- Holds a 12.5 kg curved screen on a moving simulator.
- Datum: centre of the screen's curve, on top of the steel bar that the panel stands on.
- Screen: its mounting face is 1,233 mm out, reaching 12° to each side of the middle. Four M6 fixings are spaced 400 mm along the curve and 200 mm up, centred 255 mm above the bar.
- The screen doesn't touch the bar; all its weight hangs here.
- An upright joins on at each end, 28.1° to each side.
- Mains and video leads enter the screen from behind, about 400 mm to the right.
- Shaking: 0.35 g, with 15° of tilt.
- One per simulator, 80 a year.

The screen's mounting face is curved, so a flat panel would touch it only along a line. I roll 2 mm DC01 sheet to an inside radius of 1,233 mm, and the panel backs the whole face. Cutting comes first, by laser while the sheet is flat.

The panel is 405 mm high. That leaves 50 mm of sheet above the upper fixings, and it makes a deep web on the bar below. Its ends, at 28.1°, meet the uprights.

Four 6.6 mm holes take the M6 screws. The weight is only 123 N, so the sheet is chosen for stiffness.

Two windows, 260 × 280 mm with 20 mm corners, are centred 400 mm to each side. They begin 270 mm from the middle, just outside the mounting face. The right one lets the leads in, and together they save about 2.3 kg high up on the cockpit.

The part in build123d (millimetres):

```python
"""Screen back. Rolled sheet between the uprights, with the screen's VESA holes"""

from math import cos, degrees, radians, sin
from build123d import *

CLEAR = {3: 3.4, 4: 4.5, 5: 5.5, 6: 6.6, 8: 9}
SHEET_T = 2
SCREEN_R = 1185
SCREEN_HALF = 28
UPRIGHT_D = 50
UPRIGHT_H = 405
BACK_R, VESA, VESA_Z = SCREEN_R + UPRIGHT_D - SHEET_T, (400, 200), 255  # VESA 400 x 200
BACK_WINDOW, BACK_WINDOW_AT = (260, 280), 400
SIDES = (-1, 1)


def polar(r, angle, across=0):
    """The point r out along a bearing, and so far to its left."""
    a = radians(angle)
    return r * cos(a) - across * sin(a), r * sin(a) + across * cos(a)


def band(inner, outer, half):
    """Part of a ring about the origin, `half` degrees to each side of +x."""
    with BuildSketch() as sketch:
        with BuildLine():
            ThreePointArc(polar(inner, -half), (inner, 0), polar(inner, half))
            Line(polar(inner, half), polar(outer, half))
            ThreePointArc(polar(outer, half), (outer, 0), polar(outer, -half))
            Line(polar(outer, -half), polar(inner, -half))
        make_face()
    return sketch.sketch


def on_back(along, z, r=BACK_R):
    """A place on the screen's back sheet, so far along its curve; z axis pointing away from the driver."""
    return Rot(0, 0, degrees(along / BACK_R)) * Plane((r, 0, z), x_dir=(0, 1, 0), z_dir=(1, 0, 0)).location


VESA_HOLES = [(i * VESA[0] / 2, VESA_Z + j * VESA[1] / 2) for i in SIDES for j in SIDES]
BACK_HALF = SCREEN_HALF + 0.1

with BuildPart() as back:
    extrude(band(BACK_R, BACK_R + SHEET_T, BACK_HALF), amount=UPRIGHT_H)
    with Locations(*[on_back(*at) for at in VESA_HOLES]):
        Hole(CLEAR[6] / 2, 10)
    for s in SIDES:
        with BuildSketch(Plane(on_back(s * BACK_WINDOW_AT, UPRIGHT_H / 2))):
            RectangleRounded(*BACK_WINDOW, 20)
        extrude(amount=20, both=True, mode=Mode.SUBTRACT)

result = back.part
```
